Inside the frame of a school's underwater robot, under its top rails, runs a central member that carries the vertical thruster, shelters its wiring and holds the trim weights. Positions are from its middle. Two hangers above it at ±135 mm have beds of 37.5 mm radius, each with a vertical 4.5 mm hole for an M4 screw whose head is inside this member.

Below, the thruster's bracket seats on the same radius and has 4.2 mm holes at ±43 mm. Two 1 mm wires come up at -21 mm. Each end must take up to four weights, 11 mm in diameter and 8 mm long, in a row and within reach of a hand. Expect a 100 N pull anywhere and a 50 N sideways knock 94 mm below the axis. It works in pool water. Make 100 a year.

The beds and the bracket both ask for 75 mm outside, which is stock PVC drain pipe, 75 x 3. Sawing and drilling are all it needs.

At 360 mm it runs 45 mm past each hanger's screw, which gives a row of four weights, 32 mm, its place in the open mouth. A 100 N pull midway between the hangers makes 6,750 N mm on a section of about 11,700 mm³, under 1 MPa, so the wall is ample in bending. What needs care is the local pull at the screws, which a saddle under each head should spread.

The crown has a 4.5 mm hole at each hanger. Straight below each is a 10 mm hole, through which the screw and the screwdriver go in. Later it takes the tie that holds the trim weights. The belly also has two 4.2 mm holes for the bracket and a 6 mm hole for the wires, with room to draw both through.

The part in CadQuery (millimetres):

```python
"""Grey tube."""

import cadquery as cq

ONE_WALL = 9
TUBE_D, TUBE_WALL, TUBE_L = 75, 3, 360  # PVC drain pipe DN 75, EN 1329
HANGER_Y = 135
ACCESS_D = 10  # screwdriver holes under the hanger screws, which then take the ties of the trim weights
WAY_D = 6
WAY_Y = -21
M4_CLEAR = 4.5
RIVET_HOLE = 4.2
RIVET_Y = 43
ENDS = (-1, 1)
TUBE_HOLES = [
    *[(end * HANGER_Y, 0, M4_CLEAR, ONE_WALL) for end in ENDS],
    *[(end * HANGER_Y, 180, ACCESS_D, ONE_WALL) for end in ENDS],
    *[(end * RIVET_Y, 180, RIVET_HOLE, ONE_WALL) for end in ENDS],
    (WAY_Y, 180, WAY_D, ONE_WALL),
]
length = TUBE_L
holes = TUBE_HOLES
d = TUBE_D
wall = TUBE_WALL

part = (
    cq.Workplane("YZ", origin=(-length / 2, 0, 0))
    .circle(d / 2)
    .circle(d / 2 - wall)
    .extrude(length)
)
for x, angle, size, depth in holes:
    drill = (
        cq.Workplane("XY", origin=(x, 0, d / 2 - depth))
        .circle(size / 2)
        .extrude(depth + 1)
        .rotate((0, 0, 0), (1, 0, 0), angle)
    )
    part = part.cut(drill)

result = part
```
